Between the cheeks of a robot's fork, 126 mm apart, this part swings about the pitch axis and carries the tool's reducer, whose axis crosses the pitch axis at right angles. From the crossing point, one side meets the pitch reducer's 76 mm output at 45 mm, with twelve M4 threads on a 57 mm circle and 137 N m at peak; the reducer's 90 mm case stands still and ends at 50 mm; the other side takes a bearing journal with a 66 mm spigot, an 89 mm flange seated at 49 mm and six M4 screws on an 80 mm circle; the front, at 90 mm, takes the tool reducer's 74 mm spigot and twelve M3 screws on 84 mm. Two bevel gears meet in grease at the crossing point, which needs an inlet and an outlet, a zeroing gauge puts a 6 mm pin into the top, midway between the cheeks and 25 mm behind the pitch axis, nothing behind the pitch axis may swing beyond 110 mm, and 100 are needed a year.

Of three precise seats round the bevel gears, two must stand in line on the pitch axis and the third square to them. Milling from a block of 6061-T6 holds them best, and for 100 small parts a year it avoids a pattern. Aluminium keeps weight off the pitch drive.

The body is 98 mm wide, so its sides lie 14 mm from the cheeks, but only 1 mm from the pitch reducer's fixed case. The 66 mm bore runs in from the journal's side and leaves an 11 mm wall at the pitch reducer. Its screws are driven through that bore: 57 mm plus a 7 mm head is 64 mm. At peak each screw's share is 137 / 0.0285 / 12 = 400 N, which friction carries.

A 4 mm deep recess centres the reducer's output. The front bore leaves 12 mm of wall round the 74 mm spigot, then narrows to 58 mm and opens into the cross bore as the gear chamber. Sloped rear corners keep the swing to about 82 mm. One M8 × 1 port enters from behind and the other from below. A 6 mm reamed hole on top takes the zeroing gauge.

The part in CadQuery (millimetres):

```python
"""Wrist body."""

import math
import cadquery as cq

LEAD = 0.8  # lead-in chamfer of a seat
PITCH = {3: 0.5, 4: 0.7}
CLEARANCE = {4: 4.5}
DRILL_POINT = 140
GAUGE, GAUGE_DEPTH = 6, 10  # each axis is at its zero when the pins of its gauge enter a reamed hole in both links
PORT = 8
PORT_PITCH = 1
PLUG_L = 8


def lathed(where, *wall):
    """Solids of revolution at the points of a workplane, from the (radius, z) corners of their wall."""
    solid = cq.Workplane("XZ").polyline([(0, 0), *wall]).close().revolve(360, (0, 0), (0, 1)).val()
    return where.eachpoint(lambda loc: solid.moved(loc), useLocalCoordinates=True)


def seat(where, d, depth, lead):
    """A round recess or bore; lead is the chamfer of a fit."""
    r = d / 2
    return lathed(where, (r + lead, 0), (r, -lead), (r, -depth), (0, -depth))


def drill_point(r):
    return r / math.tan(math.radians(DRILL_POINT / 2))


def tapped(where, size, depth):
    r = round(size - PITCH[size] + 0.01, 1) / 2
    drilled = depth + math.ceil(2.5 * PITCH[size])
    return lathed(where, (size / 2, 0), (size / 2, -depth), (r, -depth), (r, -drilled), (0, -drilled - drill_point(r)))


def gauged(where):
    r = GAUGE / 2
    return lathed(where, (r, 0), (r, -GAUGE_DEPTH), (0, -GAUGE_DEPTH - drill_point(r)))


def port(where, depth):
    r = (PORT - PORT_PITCH) / 2
    threaded = PLUG_L + 5
    return lathed(where, (PORT / 2, 0), (PORT / 2, -threaded), (r, -threaded), (r, -depth), (0, -depth))


J5_OUTPUT = (76, 21)  # diameter, height
J5_OUTPUT_BOLTS = (57, 12, 4)  # circle, count, size
J6_SPIGOT = 74
J6_BOLTS = (84, 12, 3)  # circle, count, size
J5_Y = 66
J5_GAUGE_X = -25
WRIST_Y, WRIST_TOP, J6_X, WRIST_EDGE = 49, 60, 90, 3
WRIST_OUTLINE = [(J6_X, 49), (50, WRIST_TOP), (-54, WRIST_TOP), (-68, 46), (-68, -46), (-54, -WRIST_TOP), (50, -WRIST_TOP), (J6_X, -49)]
J5_OUT_Y, WRIST_FLOOR, WRIST_BORE = J5_Y - J5_OUTPUT[1], 34, 66
WRIST_CORNER = 8

body = (
    cq.Workplane("XZ", origin=(0, WRIST_Y, 0))
    .polyline(WRIST_OUTLINE)
    .close()
    .extrude(2 * WRIST_Y)
    .edges("|Y and (not >X)")
    .fillet(WRIST_CORNER)
    .faces("|Y")
    .edges()
    .chamfer(WRIST_EDGE)
)

# J5 side
circle, count, size = J5_OUTPUT_BOLTS
body = body.cut(seat(cq.Workplane("ZX", origin=(0, WRIST_Y, 0)), J5_OUTPUT[0], WRIST_Y - J5_OUT_Y, 0.5))
body = body.cut(
    cq.Workplane("ZX", origin=(0, J5_OUT_Y, 0))
    .polarArray(circle / 2, 180 / count, 360, count)
    .circle(CLEARANCE[size] / 2)
    .extrude(WRIST_FLOOR - J5_OUT_Y)
)

# J6 side
trunnion = cq.Workplane("XZ", origin=(0, -WRIST_Y, 0))
body = body.cut(seat(trunnion, WRIST_BORE, WRIST_Y + WRIST_FLOOR, LEAD))
body = body.cut(tapped(trunnion.polarArray(80 / 2, 30, 360, 6), 4, 11.5))

# front
circle, count, size = J6_BOLTS
front = cq.Workplane("YZ", origin=(J6_X, 0, 0))
body = body.cut(seat(front, J6_SPIGOT, 27, LEAD))
body = body.cut(cq.Workplane("YZ", origin=(J6_X - 27, 0, 0)).circle(58 / 2).extrude(-50))
body = body.cut(tapped(front.polarArray(circle / 2, 180 / count, 360, count), size, 9))

# grease inlet and outlet
body = body.cut(port(cq.Workplane("ZY", origin=(WRIST_OUTLINE[3][0], 0, 20)), 48))
body = body.cut(port(cq.Workplane("YX", origin=(38, 0, -WRIST_TOP)), 34))

# for J5 and J6
body = body.cut(gauged(cq.Workplane("XY", origin=(J5_GAUGE_X, 0, WRIST_TOP))))

result = body
```
